Seal the connector plate on the back of a robot's base to IP54. Oil mist, dust and splashes reach it, and the plate comes off now and then for service, so the seal has to survive being refitted.

Datum is the middle of the opening. The cast opening is 164 mm wide and 144 mm high, with 12 mm corner radii, in a milled face. The steel plate over it is 202 x 182 mm, 4.76 mm thick, with 6 mm corners. Eight M5 screws hold it, at x -92, 0 and 92 on the lines y 82 and -82, and at x -92 and 92 on y 0. There is no groove in either face. Production is 300 a year.

Two flat faces without a groove call for a flat gasket. Nitrile stands the oil mist and springs back when the plate is refitted, which a liquid sealant wouldn't. At 300 a year it is cut by laser from sheet, with no cutting die to pay for.

I take 1.5 mm sheet and reckon on squeezing it by a fifth, to 1.2 mm. That takes up small errors in the milled face and in the plate between screws, which stand up to 92 mm apart.

The outline follows the plate and the inside follows the opening, so the rim is 19 mm wide all round. The eight holes are 5.5 mm. They leave about 7 mm of rubber towards the opening and 6 mm towards the outside, so the seal runs unbroken inside the screws and water that creeps along a thread stays out. The screws also hold the gasket in place while the plate goes on.

The part in FreeCAD (millimetres):

```python
"""Rear gasket."""

import FreeCAD as App
import Part
from FreeCAD import Vector

CLEAR = {3: 3.4, 4: 4.5, 5: 5.5, 6: 6.6, 8: 9, 10: 11}  # ISO 273, medium

GASKET_T = 1.5
FOOT_T = 20
BOX_TOP = 210
BOX_MID = (FOOT_T + BOX_TOP) / 2
BOX_OPENING = (164, 144)
REAR_POINTS = [(y, BOX_MID + z) for y, z in ((92, 82), (0, 82), (-92, 82), (-92, 0), (-92, -82), (0, -82), (92, -82), (92, 0))]
REAR_PLATE = (202, 182)
REAR_PLATE_POINTS = [(y, z - BOX_MID) for y, z in REAR_POINTS]


def rounded_plate(size, radius, thickness):
    length, width = size
    box = Part.makeBox(length, width, thickness, Vector(-length / 2, -width / 2, 0))
    corners = [e for e in box.Edges if e.BoundBox.ZLength > thickness / 2]
    return box.makeFillet(radius, corners)


plate = rounded_plate(REAR_PLATE, 6, GASKET_T)
opening = rounded_plate(BOX_OPENING, 12, GASKET_T)
holes = [Part.makeCylinder(CLEAR[5] / 2, GASKET_T, Vector(x, y, 0)) for x, y in REAR_PLATE_POINTS]
gasket = plate.cut([opening] + holes)

result = gasket
Part.show(result)
```
